- Sits inside an aircraft's tail boom and holds the inner ends of the main rods of both V-tail panels. 200 a year.
- Datum: boom's middle plane, x to the side, z up, at the rods' station.
- Rod axes start from x = 0, z = 5 and rise at 43° on both sides. Rods are 10 mm carbon tubes that end 22 mm from that point. They slide out when the tail comes off.
- Each rod is also held outside the boom, up to 61 mm along its axis.
- The boom is an oval, about 63 mm wide and 65 high inside, from z = -22 to 43, tapering slightly to the rear.
- Two 6 mm carbon longerons run through at x = ±19.5, z = 7.5.
- Servo leads with plugs up to 12 mm across pass through.
- Air load: 45 N on each panel, 300 mm out.

Two angled bores, two straight ones and a tapering oval outline would take several set-ups to machine. Sintered PA12 makes them in one piece, with no tool for 200 a year.

The 45 N load levers each rod about the outer support: 45 × 239 / 32 gives about 340 N at the socket. Some 14 mm of rod lies in its sleeve, so the pressure is 2.4 MPa, low for nylon.

The part is a bulkhead 14 mm deep: a 2 mm web with a 1.2 mm rim that is bonded round the boom's inside. Sleeves of 13 mm outside diameter run out along the rods to the shell. Their bores are 10.2 mm, for a sliding fit, and run 1 mm past the rod ends so that the rods never bottom. The longerons pass through 12 mm bosses, which tie the socket to them. An 18 mm hole between the two rods lets the leads and their plugs through.

CAD program (build123d, mm):

```python
"""Spar socket. A bulkhead in the boom; the rods of both tail panels end in its V.

Drawn in the aircraft's sizes: y runs forward, and the rods' station is at y = -715. x and z are the brief's.
"""

from bisect import bisect
from collections import namedtuple
from itertools import accumulate
from math import cos, pi, radians, sin, tan
from build123d import *

Y = Vector(0, 1, 0)
CUT, KEEP = Mode.SUBTRACT, Mode.INTERSECT
RIGHT, LEFT = SIDES = 1, -1
UPPER, LOWER = 1, -1
TAIL_AT, DIHEDRAL = (0, -903, 5), 43
SHELL = 1.2
BOND = 0.15
PRINTED = 1.2
Panel = namedtuple("Panel", "root tip chord taper slopes hinge bevel flap servo window cover ribs spar pin plug lock screw")
Tube = namedtuple("Tube", "y z d bore start end")
TAIL = Panel(root=62, tip=522, chord=273, taper=(78, 0), slopes={UPPER: 4, LOWER: 4}, hinge=85, bevel=27, flap=(98, 523.5), servo=140, window=(115, 222), cover=UPPER,
             ribs=(62, 190, 350, 519), spar=Tube(188, 0, 10, 8, 22, 362), pin=Tube(103, 0, 6, 4, 26, 200), plug=(145, 0), lock=(167, -1), screw=(73, 167))
HULL = ((-850, 24, -5, 44, 20, 2, 2), (-750, 31, -19, 45, 13, 2.1, 2.1), (-600, 38, -36, 41, 4, 2.3, 2.3), (-480, 45, -52, 36, -3, 2.7, 2.5), (-330, 60, -89, 27, -12, 3.6, 2.8),
        (-185, 75, -137, 23, -21, 4.2, 3.1), (0, 91, -183, 38, -38, 2.5, 3.2), (150, 95, -192, 62, -42, 2.3, 3.2), (320, 95, -188, 75, -40, 2.2, 3.2), (480, 94, -172, 69, -36, 2.2, 3.1),
        (620, 87, -146, 65, -27, 2.2, 2.9), (740, 74, -108, 60, -16, 2.1, 2.4), (840, 54, -55, 48, -4, 2, 2))
SEAM_DRAFT = 1.5  # degrees; the boom's shell is moulded in a left and a right half
LONGERON_D = 6
TAIL_LONGERON = (19.5, 7.5)


def tail_set(side):
    return Pos(TAIL_AT) * Rot(0, -side * DIHEDRAL, 0)


def aim(at, way, across=None):
    """A place whose z axis points that way."""
    return Location(Plane(at, x_dir=across, z_dir=way))


def spot(frame, *point):
    return (frame * Pos(*point)).position


def way_in(frame, *way):
    return spot(frame, *way) - frame.position


def slope(angle):
    return tan(radians(angle))


def block(x, y, z, mode=Mode.ADD):
    with Locations((min(x), min(y), min(z))):
        Box(abs(x[1] - x[0]), abs(y[1] - y[0]), abs(z[1] - z[0]), align=Align.MIN, mode=mode)


def boss(at, way, d, length, mode=Mode.ADD):
    with Locations(aim(at, way)):
        Cylinder(d / 2, length, align=(Align.CENTER, Align.CENTER, Align.MIN), mode=mode)


def bore(at, way, d, depth):
    boss(at, way, d, depth, CUT)


def hull_row(y):
    """Half width, bottom, top, widest line and fullness at a station."""
    k = min(max(bisect([r[0] for r in HULL], y) - 1, 0), len(HULL) - 2)
    rate = lambda i, j: (HULL[min(i + 1, len(HULL) - 1)][j] - HULL[max(i - 1, 0)][j]) / (HULL[min(i + 1, len(HULL) - 1)][0] - HULL[max(i - 1, 0)][0])
    h = HULL[k + 1][0] - HULL[k][0]
    t = (y - HULL[k][0]) / h
    return [(1 + 2 * t) * (1 - t) ** 2 * HULL[k][j] + t * (1 - t) ** 2 * h * rate(k, j) + t * t * (3 - 2 * t) * HULL[k + 1][j] + t * t * (t - 1) * h * rate(k + 1, j) for j in range(1, 7)]


def hull_points(y, inset=0.0, count=24):
    """The right half of a section, from the top down, at even steps."""
    half, bottom, top, mid, above, below = hull_row(y)
    fine = []
    for k in range(481):
        s, c = sin(pi * k / 480), cos(pi * k / 480)
        n, reach = (above, top - mid - inset) if c > 0 else (below, mid - bottom - inset)
        r = (abs(s) ** n + abs(c) ** n) ** (-1 / n)
        x = (half - inset) * r * s
        fine.append(Vector(x, y, mid + (reach - x * slope(SEAM_DRAFT)) * r * c))
    run = [0, *accumulate((b - a).length for a, b in zip(fine, fine[1:]))]
    spots = [(bisect(run, s := run[-1] * k / count) - 1, s) for k in range(1, count)]
    return [fine[0], *(fine[i] + (fine[i + 1] - fine[i]) * ((s - run[i]) / (run[i + 1] - run[i])) for i, s in spots), fine[-1]]


def hull_ring(y, inset):
    points = hull_points(y, inset)
    return Wire(Edge.make_spline(points + [Vector(-p.X, p.Y, p.Z) for p in points[-2:0:-1]], periodic=True, parameters=list(range(2 * len(points) - 1))))


def hull_stations(y0, y1, step=30):
    count = max(round((y1 - y0) / step), 3)
    return [y0 + (y1 - y0) * k / count for k in range(count + 1)]


def hull_body(y0, y1, inset=0.0):
    return Solid.make_loft([hull_ring(y, inset) for y in hull_stations(y0, y1)])


tube = TAIL.spar

y, reach = TAIL_AT[1] + tube.y, tube.d / 2 + 2
with BuildPart() as socket:
    block((-50, 50), (y - reach, y + reach), (-40, 60))
    for end in SIDES:
        add(hull_body(*sorted((y + end, y + end * 12)), SHELL + BOND + PRINTED), mode=CUT)
    for side in SIDES:
        boss(spot(tail_set(side), side * tube.d, tube.y, 0), way_in(tail_set(side), side, 0, 0), tube.d + 3, 30)
        boss((side * TAIL_LONGERON[0], y - reach, TAIL_LONGERON[1]), Y, LONGERON_D + 6, 2 * reach)
    add(hull_body(y - 15, y + 15, SHELL + BOND), mode=KEEP)
    for side in SIDES:
        bore((side * TAIL_LONGERON[0], y - reach, TAIL_LONGERON[1]), Y, LONGERON_D + 0.2, 2 * reach)
        bore(spot(tail_set(side), side * (tube.start - 1), tube.y, 0), way_in(tail_set(side), side, 0, 0), tube.d + 0.2, 20)
    bore((0, y - reach, 29), Y, 18, 2 * reach)  # for the servo leads

result = socket.part
```
